- Front end of a built-up crankshaft under fresh water: it carries one link and runs in the front bearing. One per machine, five machines a year.
- Datum: crank axis, at the rear face of the bearing's inner ring; distances run rearward.
- Bearing: 4 bore, 10 across, 4 wide, inner ring 5.8 across, shield from 6.2. Its inner ring must be clamped, with a small M3 washer, 6 across and 0.5 thick, and a locknut 4 high.
- Link: acetal liner, 13.9 bore, 5.0 long, flange 20 across, 13 off the axis. It needs 0.1 of end play each side.
- Next web: its face lies at 11.2, with a mortise 11 x 7, 2 mm corners, 1.5 deep, 13 off the axis and long side along the radius. An M3 screw comes through that web and reaches 4 past its face, to 7.2.
- In a jam the link pushes with 154 N, of which about 120 N reaches the bearing.

Between the bearing and the next web there are 11.2 mm: a 2 mm nose, a 4 mm disc and a 5.2 mm crank pin. The pin's length gives the 5 mm liner its end play. The nose is 5.8 mm across, so it touches only the inner ring.

It is one piece of stainless 303. Stud, journal and disc are turned in one chucking, which keeps them in line; the pin, being off the axis, is milled.

The journal is 3.99 mm across and only 3 mm long, so the nut clamps the 4 mm ring before it runs out of thread. The M3 stud goes on for 6.5 mm, 1 mm past the locknut. At the nose, 120 N x 2 mm on 6.2 mm3 gives 39 MPa.

The pin is 13.82 mm across. Its tenon, 10.98 x 6.98 and 1.3 mm high, stops short of the mortise's floor so that the shoulder seats.

The part in build123d (millimetres):

```python
"""Front web. With the right link's pin and the front bearing's journal.

Origin: the middle of the disc's front face, 2 behind the brief's datum; z points rearward, x to the pin.
"""

from build123d import *

THROW = 13  # from the crank axis to the middle of the link's pin
ROCKER_T = 6  # the lever that a link swings; the crank has two links, each with its own rocker
END_PLAY = 0.1  # on each side of a rocker and of a link's liner
LEAD_IN = 0.3
M3 = 3
M3_CORE = 2.5
STRIP_T = 3
LINK_OFFSET = ROCKER_T / 2 + END_PLAY + STRIP_T / 2  # from the middle of a rocker to the middle of its link; the two links lie on opposite sides, twice this apart
DISC_D, DISC_T = 48, 4
STACK_PITCH = 2 * LINK_OFFSET
CRANK_PIN_D, CRANK_PIN_L = 14, STACK_PITCH - DISC_T
CRANK_PIN_PLAY = 0.18  # the liner's bore closes by its press, which leaves 0.08
TENON_L, TENON_W, TENON_R, TENON_PLAY = 11, 7, 2, 0.02  # locates and clocks a pin in the middle web
TENON_H = 1.3
CRANK_TAP_DEPTH = 6.5
CRANK_DRILL_DEPTH = 8
FRONT_BORE = 4
FRONT_INNER_D = 5.8
NOSE_L = 2  # bears on the inner ring only
JOURNAL_L, JOURNAL_CHAMFER = 3, 0.2  # ends short, so that the end nut clamps the ring and stays on full thread
STUD_L = 6.5  # M3, for the end nut
PIN_PLAY = 0.01
FROM_BASE = (Align.CENTER, Align.CENTER, Align.MIN)
FROM_TOP = (Align.CENTER, Align.CENTER, Align.MAX)


def rims(part, d):
    """The circular edges of that diameter."""
    return part.edges().filter_by(GeomType.CIRCLE).filter_by(lambda e: abs(2 * e.radius - d) < 1e-4)


def tenon_section(play=0):
    with BuildSketch() as section:
        with Locations((THROW, 0)):
            RectangleRounded(TENON_L - play, TENON_W - play, TENON_R - play / 2)
    return section.sketch


def outer_web():
    """A disc with its crank pin. Origin: the middle of the outer face; z points along the pin, x to it."""
    pin_d, pin_end = CRANK_PIN_D - CRANK_PIN_PLAY, DISC_T + CRANK_PIN_L
    with BuildPart() as web:
        Cylinder(DISC_D / 2, DISC_T, align=FROM_BASE)
        with Locations((THROW, 0, DISC_T)):
            Cylinder(pin_d / 2, CRANK_PIN_L, align=FROM_BASE)
        chamfer(rims(web, DISC_D) + rims(web, pin_d).sort_by(Axis.Z)[-1:], LEAD_IN)
        extrude(Plane.XY.offset(pin_end) * tenon_section(TENON_PLAY), amount=TENON_H)
        with Locations((THROW, 0, pin_end + TENON_H)):
            Hole(M3_CORE / 2, CRANK_DRILL_DEPTH)
            Hole(M3 / 2, CRANK_TAP_DEPTH)
    return web.part


journal = FRONT_BORE - PIN_PLAY
with BuildPart() as web:
    add(outer_web())
    Cylinder(FRONT_INNER_D / 2, NOSE_L, align=FROM_TOP)
    Cylinder(journal / 2, NOSE_L + JOURNAL_L, align=FROM_TOP)
    Cylinder(M3 / 2, NOSE_L + JOURNAL_L + STUD_L, align=FROM_TOP)
    chamfer(rims(web, journal).sort_by(Axis.Z)[0], JOURNAL_CHAMFER)
    chamfer(rims(web, M3).sort_by(Axis.Z)[0], LEAD_IN)

result = web.part
```
